Two lugs under a pallet truck's steel deck hold the pivot pin of each sprung castor arm; 400 lugs are needed a year. Measured from the pin's axis, the deck's underside is 35.5 mm above and is free for 38 mm to either side. The lugs of a pair stand 97 mm apart inside, and the 20 mm pin must fit both without play that can be felt. Its flange lies on the outside of the front lug and is locked by an M5 screw 16 mm straight below the axis. A reamer can reach both bores from behind once the chassis is welded. Each lug takes up to 4 kN across the pin and 2 kN along it.

The force along the pin governs, since it bends the lug about its root: 2 kN x 35.5 mm = 71 N m. A root 64 mm long in 12.7 mm plate sees 41 N/mm², so strength is ample. The thickness also gives the pin a long seat and the M5 screw a full thread.

The lug is laser cut from S355, which welds readily to the deck. Its outline runs in tangents from the root to a 26 mm radius round the pin, which leaves 7.5 mm of steel outside the screw's thread. The thread is cut before welding. The 20 mm bore is reamed in line with its mate afterwards, because welding would pull two finished bores out of line. Half-millimetre lead-ins help the pin through. Every lug gets the thread, though only the front ones use it, so there is one blank to cut and no wrong one to weld.

CAD program (CadQuery, mm):

```python
"""Castor lug."""

import math
import cadquery as cq

PLATE_5 = 4.76
PLATE_13 = 12.7
LEAD_IN = 0.5
SLOT_BOTTOM = 140
DECK_UNDER = SLOT_BOTTOM - PLATE_13
CASTOR_HEIGHT = 102
CASTOR_ARM_Z = CASTOR_HEIGHT + PLATE_5
CASTOR_LUG_ROOT = 64
PIN = 20
PIN_SCREW_GAP = 6
HUB_D = 30
LUG_BOSS = 26
CASTOR_PIVOT_Z = CASTOR_ARM_Z - HUB_D / 2


def lug_outline(reach, root):
    """About its pin, with its root toward -x."""
    r = 20
    y = root / 2 - r
    # direction from each boss's centre to its end of the upper tangent
    a = math.atan2(y, -reach) - math.acos((LUG_BOSS - r) / math.hypot(reach, y))
    mid = (a + math.pi / 2) / 2
    boss_x, boss_y = LUG_BOSS * math.cos(a), LUG_BOSS * math.sin(a)
    root_x, root_y = -reach + r * math.cos(a), y + r * math.sin(a)
    mid_x, mid_y = -reach + r * math.cos(mid), y + r * math.sin(mid)
    return (
        cq.Workplane("XY")
        .moveTo(-reach, -root / 2)
        .threePointArc((mid_x, -mid_y), (root_x, -root_y))
        .lineTo(boss_x, -boss_y)
        .threePointArc((LUG_BOSS, 0), (boss_x, boss_y))
        .lineTo(root_x, root_y)
        .threePointArc((mid_x, mid_y), (-reach, root / 2))
        .close()
    )


lug = lug_outline(DECK_UNDER - CASTOR_PIVOT_Z, CASTOR_LUG_ROOT).extrude(PLATE_13)

# H7 bore for the flanged pin, with a lead-in at both ends
lug = (
    lug.faces(">Z").workplane(origin=(0, 0, 0))
    .hole(PIN)
    .edges("%CIRCLE").edges(cq.selectors.RadiusNthSelector(0))
    .chamfer(LEAD_IN)
)

# tapped hole for the screw that locks the pin
lug = lug.faces(">Z").workplane(origin=(PIN / 2 + PIN_SCREW_GAP, 0, 0)).hole(5)

result = lug
```
